Design the piece that holds 81 vials upright in a plastic tub and carries the lid. Datum: centre of the tub's rim, z up, y to the rear.

The tub is 133 mm square outside and 130 inside, narrowing 1° a side downwards. Its left and right walls bow at about 2.4 N/mm; each has a centred slot, 26 x 3 mm, upper edge at z −7. A lug 8 mm long and 2.5 high stands on the rear rim, y 65 to 66.2.

The 12.4 mm vials stand 9 x 9 at 14.2 mm pitch, caps from z 17. Cones below gather feet up to 3.2 mm astray at z −41.

The lid is 130 mm square inside, rear corners cut at 45° with 4.1 mm legs. It seats at z 6.5, one way only, pressing with up to 34 N.

A frozen vial may be pulled with 30 N anywhere, yet the piece must come out by hand for washing. Range −196 to 121 °C; 100,000 a year.

Polycarbonate, injection moulded, takes the temperature range and the snap. A 1.5 mm deck alone would let vials flop, so the 12.9 mm holes run on as sleeves through 10.5 mm, the outermost ones open towards the tub wall at the bottom. The lean is then 3.2°, and a foot strays 2.7 mm at the cones, inside their reach.

A hollow band 6.5 mm high sits on the rim directly under the lid's skirt. Above it the deck rises 4 mm, 0.3 mm a side inside the lid, with its rear corners cut to key it. A rear notch takes the lug.

Sixteen guides centre the plate. Four stiff hooks reach 1.4 mm into the slots while the tub's wall springs. All stand 4.8 mm off a hole's middle, clear of the tubes.

At a friction of 0.25 the 20° shoulders yield to about 65 N, pulled straight, and to 35 N at a corner, where the plate tips about the far edge. Below 0.23 a corner holds less than the 30 N asked. Above 0.36 they lock, and a wall must be eased outwards. Tests must settle this.

The model, in CadQuery:

```python
"""Rack plate."""

from math import radians, sqrt, tan
import cadquery as cq

WIDTH = 133  # cryobox footprint, for a freezer rack's bay of 135 to 140
CORNER_R = 2.5
WALL = 1.5
DRAFT = 1
SLOPE = tan(radians(DRAFT))
LEAD_IN = 0.5
ROWS, PITCH = 9, 14.2  # cryovial hole: 9 x 9 at 14.2
INSIDE = WIDTH - 2 * WALL
INSIDE_R = CORNER_R - WALL
OUTER_ROW = (ROWS - 1) * PITCH / 2
ROOT_R = 0.5  # inside corners
SLOT_DROP = 7
LUG_L, LUG_H, LUG_PLAY = 8, 2.5, 0.4  # on the rear rim: the plate seats one way only
BAND_H, RISER_H = 6.5, 4
DECK_Z = BAND_H + RISER_H
RISER_T, LID_PLAY = 1.2, 0.3  # the riser's wall, and its play in the lid a side
HOLE_D, MOUTH_D = 12.9, 13.4  # cryovial hole: 12.7 to 13.8 clear
CORE_DRAFT = 0.5  # all that is formed from below
CORE_SLOPE = tan(radians(CORE_DRAFT))
SLEEVE_D = 15.2  # the holes go on as sleeves through the plate's height
LATTICE = 119  # below the ledge the outer sleeves end here, clear of the band
WEB_T, WEB_X, WEB_OFF = 1.4, 62, 4.8  # webs inside the band, so far off a hole's middle
GUIDE_AT = [side * y for side in (-1, 1) for y in (PITCH + WEB_OFF, OUTER_ROW - WEB_OFF)]  # on each side
GUIDE_H, GUIDE_PLAY = 4, 0.2  # guides under the webs centre the plate in the base
GUIDE_LEAD, GUIDE_LEAD_H = 1, 2  # their lead-in
HOOK_AT = [side * (PITCH - WEB_OFF) for side in (-1, 1)]  # two hooks to a slot, which stays open
BARB, BARB_LAND, RAMP_H = 1.4, 0.3, 3  # reach into the slot, by which the base's wall springs out
SHOULDER, RAMP = 20, 35  # from level and from plumb: the shoulder draws the plate down and yields to a pull
BARB_PRESS = 0.05  # of the shoulder under the slot's upper edge
KEY = 5  # rear chamfers: the lid seats one way only


def keyed_outline(inset):
    """The lid's outline, chamfered at the rear, set in by so much all round."""
    half = WIDTH / 2 - inset
    key = KEY - (2 - sqrt(2)) * inset
    outline = cq.Sketch().polygon([
        (-half, -half), (half, -half), (half, half - key), (half - key, half),
        (key - half, half), (-half, half - key), (-half, -half),
    ])
    if inset < CORNER_R:
        outline = outline.vertices().fillet(CORNER_R - inset).reset()
    return outline


def plate_body():
    """The outside of the rack plate, solid: band and riser."""
    band = (
        cq.Workplane("XY")
        .placeSketch(cq.Sketch().rect(WIDTH, WIDTH).vertices().fillet(CORNER_R).reset())
        .extrude(BAND_H, taper=DRAFT)
    )
    riser = (
        cq.Workplane("XY", origin=(0, 0, BAND_H))
        .placeSketch(keyed_outline(WALL + LID_PLAY))
        .extrude(RISER_H, taper=DRAFT)
        .faces(">Z").edges().chamfer(LEAD_IN)
    )
    return band.union(riser)


def along_sides(count, offsets):
    """Places at these offsets along all four sides of the plate, or along the left and right one."""
    return [
        cq.Location((0, 0, 0), (0, 0, 1), 360 / count * i) * cq.Location((0, y, 0))
        for i in range(count) for y in offsets
    ]


def gaps(swell):
    """The gaps between sleeves, webs and riser, with all of these thicker by so much."""
    section = (
        keyed_outline(WALL + LID_PLAY + RISER_T + swell)
        .rarray(PITCH, PITCH, ROWS, ROWS)
        .circle(SLEEVE_D / 2 + swell, mode="s")
        .push(webs)
        .rect(WEB_L + 2 * swell, WEB_T + 2 * swell, mode="s")
        .reset()
    )
    return [gap.fillet2D(ROOT_R - swell, gap.Vertices()) for gap in section if gap.Area() > RISER_T ** 2]


def pockets(height):
    """Drafted hollows in the plate's underside, one to a gap."""
    tops = [(top.Center(), top) for top in gaps(height * CORE_SLOPE)]
    hollows = []
    for foot in gaps(0):
        middle = foot.Center()
        top = min(tops, key=lambda item: (item[0] - middle).Length)[1]
        rim = top.outerWire().moved(cq.Location((0, 0, height)))
        hollows.append(cq.Solid.makeLoft([foot.outerWire(), rim], True))
    return cq.Compound.makeCompound(hollows)


def rib(length, width, height):
    """What stands in a hollow, drafted: it thickens upward."""
    swell = 2 * height * CORE_SLOPE
    return (
        cq.Workplane("XY")
        .rect(length, width)
        .workplane(offset=height)
        .rect(length + swell, width + swell)
        .loft(ruled=True)
    )


def blade(edge):
    """A guide or hook under a web, from the points of its outer edge down to its tip."""
    tip_z = edge[-1][1]
    tip_y = WEB_T / 2 + tip_z * CORE_SLOPE
    profile = (
        cq.Workplane("XZ")
        .polyline([(WEB_X - tip_z * SLOPE, tip_z), *edge[::-1], (INSIDE / 2 - GUIDE_PLAY, 0), (WEB_X, 0)])
        .close()
        .extrude(WEB_T, both=True)
    )
    thickness = (
        cq.Workplane("YZ")
        .polyline([(-WEB_T / 2, 0), (-tip_y, tip_z), (tip_y, tip_z), (WEB_T / 2, 0)])
        .close()
        .extrude(WIDTH)
    )
    return profile.intersect(thickness).solids().val()


def guide():
    knee_z = GUIDE_LEAD_H - GUIDE_H
    knee_x = INSIDE / 2 - GUIDE_PLAY + knee_z * SLOPE
    return blade([(knee_x, knee_z), (knee_x - GUIDE_LEAD, -GUIDE_H)])


def hook():
    wall_x, catch_z, fall = INSIDE / 2 - SLOT_DROP * SLOPE, BARB_PRESS - SLOT_DROP, tan(radians(SHOULDER))
    crest_x, crest_z = wall_x + BARB, catch_z - BARB * fall
    return blade([(wall_x - GUIDE_PLAY, catch_z + GUIDE_PLAY * fall), (crest_x, crest_z), (crest_x, crest_z - BARB_LAND),
                  (crest_x - RAMP_H * tan(radians(RAMP)), crest_z - BARB_LAND - RAMP_H)])


guides, hooks = along_sides(4, GUIDE_AT), along_sides(2, HOOK_AT)
WEB_L = 2 * (WIDTH / 2 - WEB_X)  # centred on the plate's outer face
webs = [place * cq.Location((WIDTH / 2, 0, 0)) for place in guides + hooks]

plate = plate_body()

# Hollow between the sleeves, up to the deck
plate = plate.cut(pockets(DECK_Z - WALL))

# Hollow behind the band, up to the lid's ledge
channel_h = BAND_H - WALL
web = rib(WEB_L, WEB_T, channel_h).val()
channel = (
    cq.Workplane("XY")
    .placeSketch(cq.Sketch().rect(INSIDE, INSIDE).vertices().fillet(INSIDE_R).reset())
    .extrude(channel_h, taper=CORE_DRAFT)
    .cut(rib(LATTICE, LATTICE, channel_h))
    .cut(cq.Compound.makeCompound([web.moved(place) for place in webs]))
)
plate = plate.cut(channel)

# Vial holes with their lead-in
throat_z = DECK_Z - LEAD_IN
foot_r = HOLE_D / 2 + throat_z * CORE_SLOPE
hole = (
    cq.Workplane("XZ")
    .polyline([(0, 0), (foot_r, 0), (HOLE_D / 2, throat_z), (MOUTH_D / 2, DECK_Z), (0, DECK_Z)])
    .close()
    .revolve(360, (0, 0, 0), (0, 1, 0))
    .val()
)
holes = cq.Workplane("XY").rarray(PITCH, PITCH, ROWS, ROWS).eachpoint(lambda place: hole.moved(place))
plate = plate.cut(cq.Compound.makeCompound(holes.vals()))

# Notch for the key lug
notch = (
    cq.Workplane("XY")
    .center(0, (WIDTH - WALL) / 2)
    .rect(LUG_L + 2 * LUG_PLAY, 2 * WALL)
    .extrude(LUG_H + LUG_PLAY, taper=DRAFT)
)
plate = plate.cut(notch)

# Guides and hooks
guide_blade, hook_blade = guide(), hook()
plate = plate.union(cq.Compound.makeCompound(
    [guide_blade.moved(place) for place in guides] + [hook_blade.moved(place) for place in hooks]
))

result = plate
```
